The skirt of a service robot is a front and a back shell of 3 mm ABS that meet at the sides. The back comes off for service and must find its place again. One of these pieces stays in the front shell at each side and lines the seam up; 200 are needed a year.

Heights are from the floor, widths from the robot's middle, in the seam plane.
- Outside of the skirt: 324 mm at height 210, 312 at 300, 273 at 400, 230 at 480, 189 at 550, 156 at 620, 127 at 700, 104 at 850.
- At the bottom it stands in a slot 8.6 mm wide, whose floor is at 120.
- Brackets at heights 480 and 850 bridge it. Their bridges are 8 mm thick, with outer faces about 202 and 82 mm out, and have openings 10.6 mm high. The piece must place them.
- A waist collar starts at 877.
- Light loads; indoors.

The job is a long, flat curve that follows the skirt's inside, so I cut it from ABS sheet on a router. A laser would melt the edge of so thick a sheet, and its fumes from ABS contain hydrogen cyanide. No mould is needed, and the same adhesive bonds it to an ABS shell.

The sheet is 8 mm thick and centred on the seam. Half of it is bonded to the front shell; the other 4 mm stand out as a lip, over which the back shell slides. This also leaves 0.3 mm at each side in the bottom slot. The outer edge follows the shell's inner face, less 0.1 mm for adhesive. The inner edge runs 16 mm further in, measured level.

It starts at 120, on the slot's floor, and ends at 866, 11 mm under the collar. Two tenons, 10 mm high, reach through the brackets' bridges with 0.3 mm of play above and below. The brackets thus find their height without a gauge while the adhesive sets. A 3 mm cutter leaves a radius of 1.5 mm in the corners beside the tenons; the bridges stand over 2 mm off there, and so clear it.

The model, in CadQuery:

```python
"""Seam rib. Bonded into the front half, it locates the back half along the seam. It stands in the bottom slot, and its tenons place the brackets, here called cleats; y is the height above the floor."""

import math
import cadquery as cq

BOND = 0.1
WALL = 3
SKIRT = ((0, 300, 301, 4.3), (110, 317, 316, 4), (210, 324, 320, 3.6), (300, 312, 309, 3.2), (400, 273, 274, 2.9), (480, 230, 229, 2.7),
         (550, 189, 184, 2.5), (620, 156, 146, 2.4), (700, 127, 114, 2.4), (780, 111, 94, 2.4), (850, 104, 85, 2.4), (925, 95, 80, 2.4))
SKIRT_DRAFT = 3
DECK_T = 6
DECK_Z = 100
DECK_TOP = DECK_Z + DECK_T
LUG_FOOT = 14
RIB_T = 8
RIB_W = 16
RIB_Z = (DECK_TOP + LUG_FOOT, 866)
RIB_TENON = 10
HIP_Z = 480
GIRDLE_Z = 850
CLEAT = (68, 24, 8)


def eased(rows, count):
    """Rows at even steps, on curves that pass through the given ones and never overshoot them."""
    steps = [math.hypot(b[0] - a[0], b[1] - a[1]) for a, b in zip(rows, rows[1:])]
    rates = [[(v - u) / h for u, v in zip(a, b)] for a, b, h in zip(rows, rows[1:], steps)]
    slopes = [rates[0], *([2 * p * q / (p + q) if p * q > 0 else 0 for p, q in zip(a, b)] for a, b in zip(rates, rates[1:])), rates[-1]]
    out = []
    for i in range(count):
        s, k = i * sum(steps) / (count - 1), 0
        while k < len(steps) - 1 and s > steps[k]:
            s, k = s - steps[k], k + 1
        t, h = s / steps[k], steps[k]
        out.append([(1 + 2 * t) * (1 - t) ** 2 * a + t * (1 - t) ** 2 * h * p + t * t * (3 - 2 * t) * b + t * t * (t - 1) * h * q for a, b, p, q in zip(rows[k], rows[k + 1], slopes[k], slopes[k + 1])])
    return out


def full(angle, n):
    """A point of the unit superellipse."""
    c, s = math.cos(angle), math.sin(angle)
    r = (abs(c) ** n + abs(s) ** n) ** (-1 / n)
    return r * c, r * s


def sunk(grid, inset):
    """A net of points, moved square to its surface; the end rows stay flat."""
    step = lambda line, k: line[min(k + 1, len(line) - 1)] - line[max(k - 1, 0)]
    grid = [[p - step(line, k).cross(step([g[k] for g in grid], i)).normalized() * inset for k, p in enumerate(line)] for i, line in enumerate(grid)]
    for end in (0, -1):
        level = sum(p.z for p in grid[end]) / len(grid[end])
        grid[end] = [cq.Vector(p.x, p.y, level) for p in grid[end]]
    return grid


def half_skin(rows, count, draft, inset=0):
    """Half a body on the +y side of its seam, with draft, and a run-out past the seam."""
    lean, grid = math.tan(math.radians(draft)), []
    for z, half, depth, n in eased(rows, count):
        arch = [(1, -0.2), *(full(math.pi * k / 16, n) for k in range(17)), (-1, -0.2)]
        grid.append([cq.Vector((half - lean * depth * v) * u, depth * v, z) for u, v in arch])
    return cq.Solid.makeLoft([
        cq.Wire.assembleEdges([cq.Edge.makeSpline(line, parameters=list(range(len(line)))), cq.Edge.makeLine(line[-1], line[0])])
        for line in sunk(grid, inset)
    ])


def skirt_skin(inset=0):
    return half_skin(SKIRT, 14, SKIRT_DRAFT, inset)


def on_flank(skin, y, z):
    """The x at which the +x side of a skin passes y and z."""
    ray = cq.Edge.makeLine(cq.Vector(0, y, z), cq.Vector(1000, y, z))
    return max(vertex.X for vertex in ray.intersect(skin).Vertices())


def cleat_seat(z):
    """The x at which a cleat's bridge passes the seam rib."""
    return on_flank(skirt_skin(), 0, z + CLEAT[1] / 2) - WALL - RIB_W - 2


skin, heights = skirt_skin(WALL + BOND), [RIB_Z[0] + (RIB_Z[1] - RIB_Z[0]) * k / 24 for k in range(25)]
outer = [(on_flank(skin, RIB_T / 2, z), z) for z in heights]
inner = [(x - RIB_W, z) for x, z in outer]

rib = (
    cq.Workplane("XY")
    .moveTo(*outer[0])
    .spline(outer[1:], includeCurrent=True)
    .lineTo(*inner[-1])
    .spline(inner[-2::-1], includeCurrent=True)
    .close()
    .extrude(RIB_T / 2, both=True)
)
tenons = (
    cq.Workplane("XY")
    .pushPoints([(cleat_seat(z) - CLEAT[2], z) for z in (HIP_Z, GIRDLE_Z)])
    .box(CLEAT[2] + RIB_W, RIB_TENON, RIB_T, centered=(False, True, True))
)

result = rib.union(tenons)
```
